- One of two folding blades of a propeller that turns anticlockwise seen from above, on a spraying quadcopter.
- Datum: the blade's pivot, which is vertical and 36 mm from the rotor's axis.
- Pivot: a bronze bush, 14 mm outside and 10 mm long, fixed in the blade. A flat nylon washer bears on its lower face and a wave spring washer on its upper face, 10 mm apart.
- An 8 mm post stands 17 mm inboard of the pivot. The blade must fold past 90° to each side.
- The next rotor's axis is 849 mm away and carries the same size of propeller.
- Hover: 56 N from both blades at 3,500 rpm, for about 660 W at the shaft. Full thrust: 108 N at 4,850 rpm. Top speed: 5,200 rpm.
- Dust, spray, sun; pairs must weigh alike.
- 2,400 a year.

Hover power sets the length. With the tip 328 mm from the rotor's axis, the ideal power for 56 N is 465 W, which leaves about 195 W for drag. So the blade reaches 292 mm from its pivot. Moulding in glass-filled nylon gives 2,400 alike blades a year, with the bush moulded in.

I estimate the pull at top speed at 1.9 kN. The eye is 25 mm wide and 10 mm thick, so 5.5 mm of plastic stands on each side of the bush: 1,900 N / 110 mm² = 17 MPa on average, more at the hole. Its 12.5 mm radius clears the post by 0.5 mm.

From the eye the thick root runs into the aerofoil over 33 mm without a step, since bending peaks there. Two 4 mm flutes from below core the root against sinks; their round ends need a fatigue test. The pitch falls from 21° near the root to 8.5° at the tip, as the air meets faster sections more flatly.

The model, in build123d:

```python
"""Blade. Turns anticlockwise seen from above."""

import math
from build123d import *

BLADE_X = 36
ROOT_THICK = 10
EYE_R, EYE_BUSH = 12.5, (14, 8)  # the eye's sides carry the blade's pull and are solid; a thick moulded-in bush keeps its wall thin enough to mould
BLADE_ROWS = [(40, 11.2, 11.2, 10.8, 0, 0), (47, 10.4, 10.4, 10.8, 0, -0.1), (54, 11, 10.8, 8.8, 3, -0.9), (63, 15, 14.5, 6.7, 11, -1.4), (76, 18, 23, 5.3, 19, -1.2),
              (95, 21, 25, 4.7, 21, -0.6), (120, 22, 23, 4.4, 19.5, 0), (160, 22, 20, 4.1, 16, 1),
              (205, 20, 16, 3.6, 13.5, 2), (250, 18, 12, 3, 11.5, 3), (290, 15, 9, 2.5, 10, 3.9), (315, 13, 6, 2.1, 9, 4.5), (324, 10, 4, 1.8, 8.5, 4.8), (328, 5, 2, 1.5, 8.5, 5)]


def tan(angle):
    return math.tan(math.radians(angle))


def outline(corners, plane=Plane.XY):
    """A face through corners (u, v) or (u, v, radius)."""
    face = Face(Wire.make_polygon([c[:2] for c in corners]))
    for u, v, *radius in corners:
        if radius and radius[0]:
            face = face.fillet_2d(radius[0], [face.vertices().sort_by_distance((u, v, 0))[0]])
    return plane * (face if face.normal_at().Z > 0 else -face)


def spun(profile, axis=Axis.Z, arc=360, start=0):
    """A solid of revolution from (radius, height) points."""
    solid = Solid.revolve(outline(profile, Plane.XZ), arc, Axis.Z).rotate(Axis.Z, start)
    across = Vector(0, 1, 0) if abs(axis.direction.X) > 0.9 else Vector(1, 0, 0)
    return solid.transform_shape(Plane(axis.position, across - axis.direction * across.dot(axis.direction), axis.direction).reverse_transform)


def post(d, z0, z1, axis=Axis.Z, draft=0, mode=Mode.ADD):
    """A round on one axis, or on each of several, that is d across at z0 and narrows toward z1 by the draft."""
    profile = [(0, z0), (d / 2, z0), (d / 2 - abs(z1 - z0) * tan(draft), z1), (0, z1)]
    add([spun(profile, a) for a in (axis if isinstance(axis, list) else [axis])], mode=mode)


def trim(at, normal):
    """Takes off what lies beyond a plane."""
    split(bisect_by=Plane(origin=at, z_dir=normal), keep=Keep.BOTTOM)


def slab(size, radius, z=0, at=(0, 0), plane=Plane.XY, mode=Mode.ADD):
    """A block with round upright edges that stands on z."""
    x, y = size[0] / 2, size[1] / 2
    extrude(outline([(at[0] + i * x, at[1] + j * y, radius) for i, j in ((1, 1), (-1, 1), (-1, -1), (1, -1))], plane.offset(z)), size[2], mode=mode)


BLADE_LAND, BLADE_BLEND = 0.8, (11, 44)  # from the pin: over this length the root's full section runs into the aerofoil, with no step
ROOT_SECTION = ((0, 0), (0.04, 0.58), (0.2, 0.95), (0.48, 1), (0.76, 0.97), (0.95, 0.62), (1, 0))  # shares of the chord and of the thickness
AEROFOIL = ((0, 0), (0.08, 0.55), (0.2, 0.88), (0.36, 1), (0.58, 0.85), (0.8, 0.48), (1, 0))
ROOT_CORE_W, ROOT_CORE_X, ROOT_CORES = 4, (7.5, 48), ((3.2, 6.5, 0), (-4.5, 4.5, 5.5))  # two flutes core the root from below and run out along the blade: offset, heading and fall of each


def blade_chords(hand):
    """Each section: its x from the pin, the (y, z) of its leading and trailing edge, and its thickness."""
    return [(r - BLADE_X, (hand * lead, rise + lead * tan(angle)), (-hand * trail, rise - trail * tan(angle)), thick) for r, lead, trail, thick, angle, rise in BLADE_ROWS]


def blade_section(x, lead, trail, thick):
    """An aerofoil that is thickest a third of the way back, flat underneath outside the root, with a narrow land at each edge."""
    full = min(max((BLADE_BLEND[1] - x) / (BLADE_BLEND[1] - BLADE_BLEND[0]), 0), 1)
    under, shares = full / 2, [(s + full * (u - s), t + full * (v - t)) for (s, t), (u, v) in zip(AEROFOIL, ROOT_SECTION)]
    def side(up, share):
        return [Vector(x, lead[0] + (trail[0] - lead[0]) * s, lead[1] + (trail[1] - lead[1]) * s + up * (BLADE_LAND / 2 + share * (thick - BLADE_LAND) * t))
                for s, t in shares]
    top, bottom = side(1, 1 - under), side(-1, under)
    steps = [0, 0.1, 0.22, 0.37, 0.58, 0.8, 1]
    return Wire([Edge.make_spline(top, parameters=steps), Edge.make_line(top[-1], bottom[-1]), Edge.make_spline(bottom, parameters=steps), Edge.make_line(bottom[0], top[0])])


def root_core(fall):
    """A drafted flute with a round floor, half the root deep at the eye, from where the floor falls by that angle."""
    (start, end), low = ROOT_CORE_X, -ROOT_THICK / 2 - 2
    with BuildPart() as part:
        extrude(outline([(x, s * ROOT_CORE_W / 2, 1.8) for x, s in ((start, -1), (end, -1), (end, 1), (start, 1))], Plane.XY.offset(low)), -low + 2, taper=1)
        trim((start, 0, 0.5), (tan(fall), 0, 1))
        fillet(part.faces().sort_by(Axis.Z)[-1].edges(), 1.4)
    return part.part


hand = 1

with BuildPart() as part:
    loft([Face(blade_section(*row)) for row in blade_chords(hand)])
    for z in (ROOT_THICK / 2, -1.5 * ROOT_THICK):  # the washers' faces
        slab((3 * EYE_R, 3 * EYE_R, ROOT_THICK), 0, z, mode=Mode.SUBTRACT)
    with BuildSketch():
        Circle(EYE_R)
    extrude(amount=ROOT_THICK / 2, both=True, taper=2)
    trim((0.2 - EYE_R, 0, 0), (-1, 0, 0))  # a land for the gate, so that the melt meets again on the eye's unloaded side
    post(EYE_BUSH[0], -ROOT_THICK, ROOT_THICK, mode=Mode.SUBTRACT)
    add([Pos(0, hand * y) * Rot(0, 0, hand * heading) * root_core(fall) for y, heading, fall in ROOT_CORES], mode=Mode.SUBTRACT)

result = part.part
```
